Design the body of a small air cylinder; 20,000 a year. Depths run from its front face.

- A piston with a 32 mm seal runs in it. The seal works between 22.5 and 35.3 mm.
- In front sits a rod guide: flange 33.92 mm across, 4 to 8.9 mm deep, its O-ring sealing on 34 mm at 6.6 mm. A DIN 472 ring, 34 x 1.5, retains it.
- A disc, 33.04 mm across, closes the rear. Its inner face lies at 38.5 mm. Its rim is 2.3 mm thick, then steps down to 30.8 mm.
- Two Rc1/8 ports on one face feed the two ends.
- Four M5 socket screws on a 34 mm square enter from either end, heads sunk.
- Switches fit every side: 4 mm round ones, or ones held by M3 square nuts.

Proof pressure is 1.5 MPa. Stops strike the guide with 3.5 kN and the disc with 3.1 kN. Room: 50 x 55 mm, 50 mm long. Keep it light.

Rails, grooves and a port strip all run the full length, so an extrusion in 6063-T6 gives them in one step. I saw it slightly long, machine it to 43 mm, hone the bore and hard anodise it.

The section is 45 mm square. Three faces carry nut rails, 6 mm inside with a 3.8 mm slit. The fourth has two 4.2 mm round grooves beside a strip 4.5 mm high, which gives the ports their thread depth.

Away from the port floors, the thinnest wall round the pressurised mouth is 2.5 mm, so proof pressure makes 1.5 x 17 / 2.5 = 10 MPa of hoop stress.

The mouth ends in a flat step at 9 mm that holds the guide square. 30° lead-ins at the face and behind the ring groove protect the O-ring. A 33 mm relief lets the piston seal pass the front air hole unsqueezed.

At the rear, the edge of the seat is caulked over the disc's rim, as a lip 1.2 mm thick with a 31.3 mm bore. It needs no second ring.

The part in CadQuery (millimetres):

```python
"""Body. With its lip caulked over the rear plate, or with the plate's seat still open."""

from math import hypot, isclose, radians, tan
import cadquery as cq

BORE = 32
STROKE = 10
EDGE = 0.3  # chamfer on turned edges
LEAD_ANGLE = 30  # of every lead-in that a seal passes
LEAD_SLOPE = tan(radians(LEAD_ANGLE))
SIDE = 45
CORNER = 2.5
CORNER_R = 1.5
DIE_R = 0.4
STRIP_W, STRIP_H = 14, 4.5
STRIP_TOP = SIDE / 2 + STRIP_H
RECESS_W, RECESS_DEPTH = 23, 3  # floor between the corner lugs, with flanks at 45 degrees
RAIL_FACES = 3  # both sides and the underside
RAIL_INSIDE, RAIL_SLIT, RAIL_WALL = 6, 3.8, 1  # takes a switch's M3 square nut, DIN 562
RAIL_LIP_R = 0.2  # under the lips, so that the smallest nut bears on their flats
SWITCH_D, SWITCH_SLIT = 4.2, 3.2  # groove for a 4 mm round switch
SWITCH_PITCH, SWITCH_HEIGHT = 20.6, 19.5
BOLT_PITCH, BOLT_HOLE = 34, 5.5  # for four ISO 4762 M5 screws
BODY_L = 33 + STROKE
CBORE_D, CBORE_DEPTH = 9, 7
CBORE_EDGE = 0.2
MOUTH_D = 34
MOUTH_DEPTH = 9  # flat step that holds the collar square
MOUTH_LEAD = 0.9  # leads the gasket in, at the face and again behind the ring groove
MOUTH_LEAD_D = MOUTH_D + 2 * MOUTH_LEAD * LEAD_SLOPE
RELIEF_D, RELIEF_DEPTH = 33, 12.5  # the piston seal passes the front air hole here unsqueezed
BARREL_AT = RELIEF_DEPTH + (RELIEF_D - BORE) / 2 / LEAD_SLOPE  # end of the piston seal's lead-in
RING_GROOVE_D = 35.7
RING_GROOVE_W = 1.6
RING_AT = 2.5
RAMP_AT = RING_AT + RING_GROOVE_W  # the gasket's second lead-in
PLATE_SEAT_D, PLATE_AT = 33, BODY_L - 4.5  # H7 seat of the rear plate, and its step
CAULK_D, CAULK_DEPTH = 35, 1  # recess that the ring punch leaves in the rear face
LIP_D, LIP_T = 31.3, 1.2  # the metal from that recess, closed over the plate's rim
LIP_AT = BODY_L - CAULK_DEPTH - LIP_T
PORT_D, PORT_PITCH = 9.728, 0.907  # Rc1/8, JIS B 0203, which seals in the thread; its 1:16 taper is drawn plain
PORT_THREAD_L = 6.2  # that standard's full thread
PORT_TAPPED = PORT_THREAD_L + 1.5 * PORT_PITCH  # with the tap's lead
PORT_DRILL, PORT_DEPTH = 8.5, 9  # leaves 1 mm over the collar's seat
PORT_SINK_D = 10
PORTS_AT = (10.5, BODY_L - 7.5)
AIR_D = 2
AIR_AT = (PORTS_AT[0], PORTS_AT[1] + 1.2)


def turned(profile):
    """The solid that a list of (diameter, z) encloses, turned about the axis."""
    points = [(d / 2, z) for d, z in profile]
    return cq.Workplane("XZ").polyline(points).close().revolve(360, (0, 0, 0), (0, 1, 0))


def band(inner_d, outer_d, at, width):
    """A plain ring or groove."""
    return turned([(inner_d, at), (outer_d, at), (outer_d, at + width), (inner_d, at + width)])


def envelope():
    """The square that the four corner lugs span."""
    return cq.Workplane("XY").rect(SIDE, SIDE).extrude(BODY_L).edges("|Z").chamfer(CORNER)


def on_rail(edge):
    center = edge.Center()
    return min(abs(center.x), abs(center.y)) < RAIL_INSIDE


def under_lip(edge):
    center = edge.Center()
    return isclose(hypot(center.x, center.y), hypot(SIDE / 2 - RAIL_WALL, RAIL_SLIT / 2), abs_tol=1e-4)


def extrusion(bore):
    """The extrusion: corner lugs, three switch rails, and the port strip between two switch grooves."""
    outward, upward = (False, True), (True, False)

    def floors():
        return cq.Workplane("XY").polarArray(SIDE / 2 - RECESS_DEPTH, 180, 180, RAIL_FACES)

    recess = (
        cq.Workplane("XY")
        .polyline([(0, -RECESS_W / 2), (RECESS_DEPTH, -RECESS_W / 2 - RECESS_DEPTH),
                   (RECESS_DEPTH, RECESS_W / 2 + RECESS_DEPTH), (0, RECESS_W / 2)])
        .close()
        .extrude(BODY_L)
        .val()
    )
    lugs = (
        envelope()
        .cut(floors().eachpoint(lambda loc: recess.moved(loc), True))
        .edges("|Z").fillet(CORNER_R)
    )
    railed = (
        lugs
        .union(floors().rect(RECESS_DEPTH, RAIL_INSIDE + 2 * RAIL_WALL, centered=outward).extrude(BODY_L))
        .cut(floors().rect(RECESS_DEPTH - RAIL_WALL, RAIL_INSIDE, centered=outward).extrude(BODY_L))
        .cut(floors().rect(RECESS_DEPTH, RAIL_SLIT, centered=outward).extrude(BODY_L))
        .edges("|Z").filter(lambda e: on_rail(e) and not under_lip(e)).fillet(DIE_R)
        .edges("|Z").filter(under_lip).fillet(RAIL_LIP_R)
    )
    switches = [(-SWITCH_PITCH / 2, SWITCH_HEIGHT), (SWITCH_PITCH / 2, SWITCH_HEIGHT)]
    return (
        railed
        .union(cq.Workplane("XY").rect(STRIP_W, STRIP_TOP, centered=upward).extrude(BODY_L))
        .cut(cq.Workplane("XY").pushPoints(switches).circle(SWITCH_D / 2).extrude(BODY_L))
        .cut(cq.Workplane("XY").pushPoints(switches).rect(SWITCH_SLIT, SWITCH_D, centered=upward).extrude(BODY_L))
        .edges("|Z")
        .edges(cq.selectors.BoxSelector((-STRIP_W, SWITCH_HEIGHT + 0.5, 0), (STRIP_W, STRIP_TOP + 1, BODY_L)))
        .fillet(DIE_R)
        .cut(cq.Workplane("XY").circle(bore / 2).extrude(BODY_L))
    )


caulked = True

body = extrusion(BORE)
# Collar seat, relief and the piston seal's lead-in
body = body.cut(turned([(0, 0), (MOUTH_LEAD_D, 0), (MOUTH_D, MOUTH_LEAD), (MOUTH_D, MOUTH_DEPTH), (RELIEF_D, MOUTH_DEPTH),
                        (RELIEF_D, RELIEF_DEPTH), (BORE, BARREL_AT), (0, BARREL_AT)]))
# Ring groove, with a ramp for the gasket on its unloaded wall
body = body.cut(band(BORE, RING_GROOVE_D, RING_AT, RING_GROOVE_W))
body = body.cut(turned([(0, RAMP_AT), (MOUTH_LEAD_D, RAMP_AT), (MOUTH_D, RAMP_AT + MOUTH_LEAD), (0, RAMP_AT + MOUTH_LEAD)]))
# Rear plate seat
body = body.cut(turned([(0, PLATE_AT), (PLATE_SEAT_D, PLATE_AT), (PLATE_SEAT_D, BODY_L - EDGE),
                        (PLATE_SEAT_D + 2 * EDGE, BODY_L), (0, BODY_L)]))
if caulked:
    body = body.cut(band(BORE, CAULK_D, BODY_L - CAULK_DEPTH, CAULK_DEPTH))
    body = body.union(band(LIP_D, CAULK_D, LIP_AT, LIP_T))
# Mounting holes, counterbored from both ends
for end in (cq.Workplane("YX"), cq.Workplane("XY", origin=(0, 0, BODY_L))):
    body = (
        body
        .copyWorkplane(end).rarray(BOLT_PITCH, BOLT_PITCH, 2, 2)
        .cboreHole(BOLT_HOLE, CBORE_D, CBORE_DEPTH)
        .copyWorkplane(end).rarray(BOLT_PITCH, BOLT_PITCH, 2, 2)
        .cskHole(CBORE_D, CBORE_D + 2 * CBORE_EDGE, 90, depth=CBORE_DEPTH)
    )
# Ports, each with an air hole in its floor
strip = cq.Workplane("ZX", origin=(0, STRIP_TOP, 0))
ports = [(z, 0) for z in PORTS_AT]
body = (
    body
    .copyWorkplane(strip).pushPoints(ports).hole(PORT_DRILL, PORT_DEPTH)
    .copyWorkplane(strip).pushPoints(ports).cskHole(PORT_D, PORT_SINK_D, 90, depth=PORT_TAPPED)
    .copyWorkplane(strip).pushPoints([(z, 0) for z in AIR_AT]).hole(AIR_D, STRIP_TOP)
)

result = body
```
